A user turns this knob on an instrument lid to clamp samples, at up to 0.42 N m. 1,500 a year.

Heights are from the steel frame under the knob. A nut's neck, 14 mm across, stands on the axis from 8.5 to 20.4 mm; the knob turns on it. A clutch rotor 41.3 mm across reaches 7 mm, and a clip 23 mm across on top of it reaches 8.4 mm. The knob drives a steel ring, 50 mm outside and 42 mm inside, between 1.3 and 5.3 mm, through four edge slots 4.2 mm wide and 1.7 mm deep.

The lid cover has a 77.2 mm opening and must keep the knob from lifting off. Around the opening, its underside is at 3 mm over a circle of 85 mm.

A 3 mm push pin stands 17 mm off the axis, in line with one slot. Its 4.5 mm collar stops under the knob's top at 20.5 mm. Its guide bush, 5.1 mm outside, starts at 7.8 mm. Pressed 2.5 mm, the pin enters the rotor and locks the knob to it past the clutch, so that a stuck knob can be freed with more than 0.42 N m.

One PC-ABS moulding makes grip, collar and clutch housing. It parts at the flange and needs no slides.

The grip is 49 mm across with ten low ribs. At that radius 0.42 N m needs about 17 N from the fingers. It widens to a 76 mm collar that fills the cover's opening with 0.6 mm of play all round. Below, a flange 82 mm across and 1.5 mm thick is trapped under the cover, with 1 mm of room to rise.

Inside, a sleeve runs on the nut's neck from 10 mm up. The 42 mm bore clears the rotor, and a wider seat takes the steel ring. Four keys, 4 mm wide, enter its slots and carry about 4 N each.

A boss 17 mm off the axis has a 5 mm bore for the bush, open from below, and a 3.2 mm hole for the pin through the 2.5 mm top. With the pin pressed, each 1 N m on the knob pushes the pin sideways with about 59 N; over the bush's 5.1 by 4 mm that is under 4 MPa on average, and PC-ABS yields near 50 MPa. The collar is hollow underneath, to keep the walls near 2 to 3.5 mm. Only between the pin's bore and the rib outside it is the plastic about 5.5 mm thick, and a sink mark may show there.

The part in build123d (millimetres):

```python
"""Knob and collar. z = 0 is the flange's underside, 0.5 mm above the steel frame; KNOB_Z, ROTOR_Z and SLEEVE_Z count from a level 204 mm below the frame's top."""

import math
from build123d import *

NUT_FLATS = 14
KNOB_Z = 204.5
KNOB_H = 22.5
KNOB_R = 24.5
COLLAR_R = 38
BORE_R = 21
RIBS = 10
ROTOR_Z = 204.2
ROTOR_LUG = 1.1
RING_R = 25
RING_T = 4
KEYS = 4
KEY_W = 4
PIN_D = 3
PIN_R = 17
SLEEVE_D = 5
SLEEVE_Z = 211.8
SLEEVE_L = 4


def tan(angle):
    return math.tan(math.radians(angle))


def outline(points, radii=()):
    """A polygon with the corners (index, radius) rounded."""
    with BuildSketch() as s:
        with BuildLine():
            Polyline(*points, close=True)
        make_face()
        for i, r in radii:
            fillet(s.vertices().sort_by_distance(points[i])[0], r)
    return s.sketch


def turned(points, radii=()):
    """A half section (r, z), revolved."""
    with BuildPart() as p:
        with BuildSketch(Plane.XZ):
            add(outline(points, radii))
        revolve(axis=Axis.Z)
    return p.part


def drafted(x, y, size, r, z0, z1, draft=1):
    """A rounded block of this size at z0 that narrows toward z1."""
    less = abs(z1 - z0) * tan(draft)
    with BuildPart() as p:
        for z, d in ((z0, 0), (z1, less)):
            with BuildSketch(Plane((x, y, z))):
                RectangleRounded(size[0] - 2 * d, size[1] - 2 * d, r)
        loft(ruled=True)
    return p.part


r, top, mouth, seat, shoulder = KNOB_R, KNOB_H, SLEEVE_Z - KNOB_Z, SLEEVE_D / 2, ROTOR_Z + ROTOR_LUG + RING_T + 0.2 - KNOB_Z
with BuildPart() as rib:
    add(drafted(0, 0, (3.8, 5), 1.5, 8, top - 2.8, 1.5))
    fillet(rib.edges().group_by(Axis.Z)[-1], 1.2)
with BuildPart() as p:
    add(turned([(0, top), (r - 0.5, top), (r, 8.5), (COLLAR_R - 0.1, 6.5), (COLLAR_R, 1.5), (COLLAR_R + 3, 1.5), (COLLAR_R + 3, 0), (COLLAR_R - 2.3, 0), (COLLAR_R - 2.4, 4.3),
                (RING_R + 2.3, 5.6), (RING_R + 2.2, 0), (RING_R + 0.25, 0), (RING_R + 0.15, shoulder), (BORE_R, shoulder), (BORE_R - 0.3, top - 2.5), (9, top - 2.5), (8.85, 9.5),
                (NUT_FLATS / 2 + 0.2, 9.5), (NUT_FLATS / 2 + 0.07, top - 2.5), (0, top - 2.5)], [(1, 2), (2, 2.5), (3, 1.2)]))
    with PolarLocations(r - 1.2, RIBS, 90):
        add(rib.part)
    with PolarLocations(RING_R, KEYS):
        add(drafted(0, 0, (2.8, KEY_W), 0.3, shoulder + 0.5, 0, 0.6))
    add(drafted(0, PIN_R + 0.3, (9, 9.6), 1.5, top - 1, mouth))
    with Locations((0, PIN_R)):
        add(turned([(0, mouth - 1), (seat, mouth - 1), (seat, mouth + SLEEVE_L), (seat - 0.1, top - 2.5), (PIN_D / 2 + 0.1, top - 2.5), (PIN_D / 2 + 0.1, top + 1), (0, top + 1)]),
            mode=Mode.SUBTRACT)

result = p.part
```
